First bone of a prosthetic little finger. Origin at the knuckle axis, z toward the fingertip, y toward the back of the hand.

- Knuckle: a tongue 6.8 mm wide on a 2.5 mm pin. Middle joint at z = 32: a tongue 8.5 mm wide on an equal pin. Both pins span 12 mm.
- Two links, 4.6 mm over both, cross inside from behind the knuckle to ahead of the middle joint.
- A 2 mm pull pin, 12 mm long, at y = -8.1, z = 7.5 closes the finger. After a knock on the back it must be free to run to y = -4.2, z = 14.6, on an arc of radius 14.
- The open finger stands on two shoulders at z = 2.5, y = 4.6 to 7.4, x = 3.5 to 6 each side: 800 N in all.
- In the fist the pull pin presses forward with 420 N.
- A spring leg needs a back wall, and stud holes of 1.6 mm at y = 0.9, z = 25.
- 600 a year; sweat, no seals.

The links have to pass through the bone, so it is a hollow sleeve with forks at both ends. Milling that room from solid would be slow. I cast it in A356, heat treated to T6, and mill what must be true: the forks, 7.0 and 8.7 mm wide, the heels, the pins' spot faces and the pull pin's slot.

The heels are the ends of the ears, 2.5 mm thick each side. They carry 800 N over about 14 mm², or 57 MPa, which would leave a PC-ABS bone no margin.

The pull pin runs in a curved slot 2.1 mm wide. In normal use it rests at the slot's lower end, and a knock lets it travel up. The fist's 420 N bears on the metal ahead of the slot, so I keep the sleeve's foot full at the front: up to 2 mm of wall is left there.

Further up, the front wall thins to 1.2 mm. Windows front and back open the lower room. The pin holes are reamed, and nickel plating keeps off sweat.

The part in FreeCAD (millimetres):

```python
"""Short finger segment."""

import math
import FreeCAD as App
import Part
from FreeCAD import Vector

RIGHT = Vector(1, 0, 0)
LEFT = Vector(-1, 0, 0)
CAST_STOCK = 0.5  # on the faces of a casting that are milled
FAR = 150  # cutters reach this far
LEAN = 7  # of the open proximal segment
PIN_D = 2.5
FORK = 7
MIDDLE_FORK = 8.7
FORK_DEPTH = 4.5
CHANNEL, EARS = 7.4, 12  # the cast room between the forks; over the spot faces of the ears
CRANK, SLOT_END, SLOT_BOW, SLOT_W = (-9, 6.5), (-6, 14), 14, 2.1  # the pull pin, and the relief slot that runs on from it, as they lie when the open finger leans; turned by -LEAN they are places in the bone
SLEEVE_FOOT = [(2, -7.35, 7.35, -11.2, 7.2, 3.2, 4.5), (5.5, -7.35, 7.35, -11.3, 6.7, 3.1, 4.5), (10, -7.1, 7.1, -11.2, 6.1, 3.1, 4.2), (18, -6.5, 6.5, -10.1, 5, 3, 2.8)]
SLEEVE_HEAD = [(-10, -6.6, 6.6, -10.2, 4.3, 2.8, 2.7), (-3, -6.9, 6.9, -10.3, 4.3, 3, 2.7)]  # z from the middle joint
SLEEVE_WALL, SLEEVE_CORE_Z = 1.2, 16
SLEEVE_SCOOP = [(8, -3.5), (0, -3.5), (-7, -12.5, 8), (-13, -15.5)]  # z from the middle joint
SLEEVE_HEM = [(-13, 7), (-8, 3, 4), (2, 2.6), (9, 4)]
SLEEVE_BACK_WINDOW, WINDOW_CORNER = 14.5, 1.5
KNUCKLE_EAR = 3.2
MIDDLE_EAR = 2.9
HEEL_Z, HEEL_FROM, HEEL_TO, HEEL_BLEND = 2.5, 4.6, 7.4, [(7.4, 4.2, 2), (4, 11), (4, 3.4)]
KEEPER = (0.9, -7)
KEEPER_D = 1.6
KEEPER_SEAT_D = 3.4
SPRING_WALL = 2.8


def turned(point, angle):
    return App.Rotation(Vector(0, 0, 1), angle).multVec(Vector(*point))


def line(a, b):
    return Part.LineSegment(a, b).toShape()


def arc(a, mid, b):
    return Part.Arc(a, mid, b).toShape()


def outline(points):
    """A face through corners (u, v), or (u, v, radius) where they are rounded."""
    corners = []
    for before, p, after in zip(points[-1:] + points[:-1], points, points[1:] + points[:1]):
        at = Vector(*p[:2])
        if len(p) > 2:
            a = (Vector(*before[:2]) - at).normalize()
            b = (Vector(*after[:2]) - at).normalize()
            half = a.getAngle(b) / 2
            corners.append([
                at + a * (p[2] / math.tan(half)),
                at + (a + b).normalize() * (p[2] / math.sin(half) - p[2]),
                at + b * (p[2] / math.tan(half)),
            ])
        else:
            corners.append([at])
    edges = []
    for corner, following in zip(corners, corners[1:] + corners[:1]):
        if len(corner) > 1:
            edges.append(arc(*corner))
        edges.append(line(corner[-1], following[0]))
    return Part.Face(Part.Wire(edges))


def strap(eye, following):
    """Two round eyes (centre, radius), joined by their tangents."""
    (a, ra), (b, rb) = eye, following
    a, b = Vector(*a), Vector(*b)
    angle = math.degrees(math.acos((ra - rb) / (b - a).Length))
    way = (b - a).normalize()
    left, right = turned(way, angle), turned(way, -angle)
    return Part.Face(Part.Wire([
        line(a + left * ra, b + left * rb),
        arc(b + left * rb, b + way * rb, b + right * rb),
        line(b + right * rb, a + right * ra),
        arc(a + right * ra, a - way * ra, a + left * ra),
    ]))


def above(corners, reach=FAR):
    """All that lies above a line of corners, or below it with a negative reach."""
    return outline([*corners, (corners[-1][0], reach), (corners[0][0], reach)])


def across(face, width=FAR):
    """A side view (y, z) drawn out along x."""
    solid = face.extrude(Vector(0, 0, width))
    solid.Placement = App.Placement(Vector(-width / 2, 0, 0), App.Rotation(Vector(1, 1, 1), 120))
    return solid


def through(face, front=-FAR / 2, back=FAR / 2):
    """A palm view (x, z) drawn out along y."""
    solid = face.extrude(Vector(0, 0, back - front))
    solid.Placement = App.Placement(Vector(0, back, 0), App.Rotation(Vector(1, 0, 0), 90))
    return solid


def block(x, y, z):
    return Part.makeBox(x[1] - x[0], y[1] - y[0], z[1] - z[0], Vector(x[0], y[0], z[0]))


def cross_hole(point, d, width):
    return Part.makeCylinder(d / 2, width, Vector(width / 2, *point), LEFT)


def row_at(rows, share):
    """The row at a share of the way along a body, on curves that never overshoot the given rows."""
    steps = [math.hypot(b[0] - a[0], max(abs(v - u) for u, v in zip(a[1:5], b[1:5]))) for a, b in zip(rows, rows[1:])]
    rates = [[(v - u) / h for u, v in zip(a, b)] for a, b, h in zip(rows, rows[1:], steps)]
    slopes = [rates[0], *([2 * p * q / (p + q) if p * q > 0 else 0 for p, q in zip(a, b)] for a, b in zip(rates, rates[1:])), rates[-1]]
    s, k = share * sum(steps), 0
    while k < len(steps) - 1 and s > steps[k]:
        s, k = s - steps[k], k + 1
    t, h = s / steps[k], steps[k]
    return [(1 + 2 * t) * (1 - t) ** 2 * a + t * (1 - t) ** 2 * h * p + t * t * (3 - 2 * t) * b + t * t * (t - 1) * h * q for a, b, p, q in zip(rows[k], rows[k + 1], slopes[k], slopes[k + 1])]


def skin_point(row, angle, mid):
    """A point of a row's outline: 0 to pi runs over the back, 0 to -pi over the front."""
    z, x0, x1, front, back, full_back, full_front = row
    high, power = (back - mid, full_back) if angle > 0 else (front - mid, full_front)
    rise = round(abs(math.sin(angle)), 12) ** (2 / power)
    x = (x0 + x1) / 2 + (x1 - x0) / 2 * math.copysign(abs(math.cos(angle)) ** (2 / power), math.cos(angle))
    return Vector(x, mid + rise * high, z)


def spaced(points, count):
    """Points at even steps along a fine line of points."""
    run = [0]
    for a, b in zip(points, points[1:]):
        run.append(run[-1] + (b - a).Length)
    spots, i = [points[0]], 0
    for k in range(1, count):
        s = run[-1] * k / count
        while run[i + 1] <= s:
            i += 1
        spots.append(points[i] + (points[i + 1] - points[i]) * ((s - run[i]) / (run[i + 1] - run[i])))
    return [*spots, points[-1]]


def spline(points, start, end):
    """A cubic spline through points at parameters 0, 1, 2..., with the full tangent vectors at its ends."""
    count = len(points) - 1
    first, last = points[0] + start * (1 / 3), points[-1] - end * (1 / 3)
    # each inner point is a weighted mean of three neighbouring poles
    poles = [p * 12 for p in points[1:-1]]
    poles[0] = poles[0] - first * 3
    poles[-1] = poles[-1] - last * 3
    weights = [7, *[8] * (count - 3), 7]
    for k in range(1, count - 1):
        share = 2 / weights[k - 1]
        weights[k] -= 2 * share
        poles[k] = poles[k] - poles[k - 1] * share
    poles[-1] = poles[-1] * (1 / weights[-1])
    for k in range(count - 3, -1, -1):
        poles[k] = (poles[k] - poles[k + 1] * 2) * (1 / weights[k])
    curve = Part.BSplineCurve()
    curve.buildFromPolesMultsKnots(
        [points[0], first, *poles, last, points[-1]],
        [4, *[1] * (count - 1), 4],
        [float(k) for k in range(count + 1)],
        False,
        3,
    )
    return curve.toShape()


def row_wire(row, count):
    mid, edges = (row[3] + row[4]) / 2, []
    for side in (1, -1):
        points = spaced([skin_point(row, side * k * math.pi / 200, mid) for k in range(201)], count)
        way = Vector(0, side * (points[1] - points[0]).Length, 0)
        edges.append(spline(points, way, way * -1))
    return Part.Wire(edges)


def body(rows, count=8, sections=14):
    """A smooth solid along z through rows."""
    wires = [row_wire(row_at(rows, k / (sections - 1)), count) for k in range(sections)]
    return Part.makeLoft(wires, True, False, False, 8)


def sleeve_rows(length):
    return [*SLEEVE_FOOT, *((length + z, *rest) for z, *rest in SLEEVE_HEAD)]


def sleeve_channel():
    """The lower room of a proximal segment: the knuckle's fork, and the front and back windows above it."""
    half, fork, foot = CHANNEL / 2, FORK / 2, FORK_DEPTH - CAST_STOCK
    front = through(outline([(-half, foot), (half, foot), (half, SLEEVE_CORE_Z, WINDOW_CORNER), (-half, SLEEVE_CORE_Z, WINDOW_CORNER)]), back=SPRING_WALL + 1)
    return front.multiFuse([
        block((-half, half), (0, 12), (foot, SLEEVE_BACK_WINDOW)),
        block((-fork, fork), (-FAR / 2, 12), (-6, foot)),
    ]).removeSplitter()


def sleeve_room(length):
    """The upper room: oval at the front, and between the roots of the ears at the back."""
    _, _, half, front, *_ = SLEEVE_FOOT[-1]
    half, front, narrow = half - SLEEVE_WALL, front + SLEEVE_WALL, CHANNEL / 2
    plan = outline([(-narrow, SPRING_WALL, 1.2), (-narrow, -MIDDLE_EAR), (-half, -MIDDLE_EAR), (-half, front, 4.6), (half, front, 4.6), (half, -MIDDLE_EAR), (narrow, -MIDDLE_EAR), (narrow, SPRING_WALL, 1.2)])
    room = plan.extrude(Vector(0, 0, length + 2)).translated(Vector(0, 0, SLEEVE_CORE_Z - WINDOW_CORNER))
    for x in ((narrow, 10), (-10, -narrow)):  # ledges
        room = room.cut(block(x, (-20, 20), (0, SLEEVE_CORE_Z)))
    return room.fuse(block((-narrow, narrow), (0, 6), (length + SLEEVE_SCOOP[0][1], length + SLEEVE_CORE_Z))).removeSplitter()


def proximal_holes(length):
    return [cross_hole((0, 0), PIN_D, EARS), cross_hole((0, length), PIN_D, EARS), cross_hole((KEEPER[0], length + KEEPER[1]), KEEPER_D, EARS)]


def relief_slot():
    a, b = turned(CRANK, -LEAN), turned(SLOT_END, -LEAN)
    chord = b - a
    bow = turned(chord, 90).normalize()
    centre = (a + b) * 0.5 - bow * math.sqrt(SLOT_BOW ** 2 - (chord.Length / 2) ** 2)
    out_a, out_b = (a - centre).normalize(), (b - centre).normalize()
    inner, outer = SLOT_BOW - SLOT_W / 2, SLOT_BOW + SLOT_W / 2
    return Part.Face(Part.Wire([
        arc(centre + out_a * outer, centre + bow * outer, centre + out_b * outer),
        arc(centre + out_b * outer, b + turned(out_b, -90) * (SLOT_W / 2), centre + out_b * inner),
        arc(centre + out_b * inner, centre + bow * inner, centre + out_a * inner),
        arc(centre + out_a * inner, a + turned(out_a, 90) * (SLOT_W / 2), centre + out_a * outer),
    ]))


def proximal_casting(length):
    segment = body(sleeve_rows(length), sections=10)
    segment = segment.cut(across(above([(y, length + z, *r) for y, z, *r in SLEEVE_SCOOP])))
    segment = segment.cut(across(above(SLEEVE_HEM, -FAR)))
    # ears for both joints, and the heels
    for face in (
        outline([(HEEL_FROM, HEEL_Z), (HEEL_TO, HEEL_Z), *HEEL_BLEND]),
        strap(((0, 0), KNUCKLE_EAR), ((-1, 8), KNUCKLE_EAR + 1)),
        strap(((0, length), MIDDLE_EAR), ((-0.6, length - 8), MIDDLE_EAR - 0.8)),
    ):
        segment = segment.fuse(across(face, EARS))
    segment = segment.removeSplitter()
    segment = segment.cut(sleeve_channel())
    segment = segment.cut(sleeve_room(length))
    for s in (1, -1):
        seat = Part.makeCone(KEEPER_SEAT_D / 2, KEEPER_SEAT_D / 2 + 3 * math.tan(math.radians(3)), 3, Vector(s * EARS / 2, KEEPER[0], length + KEEPER[1]), RIGHT * s)
        segment = segment.cut(seat)
    return segment


length = 32  # of the little finger

segment = proximal_casting(length)
segment = segment.cut(block((-MIDDLE_FORK / 2, MIDDLE_FORK / 2), (-10, 10), (length - FORK_DEPTH, FAR)))
segment = segment.cut(across(relief_slot()))
for hole in proximal_holes(length):
    segment = segment.cut(hole)

result = segment.removeSplitter()
Part.show(result)
```
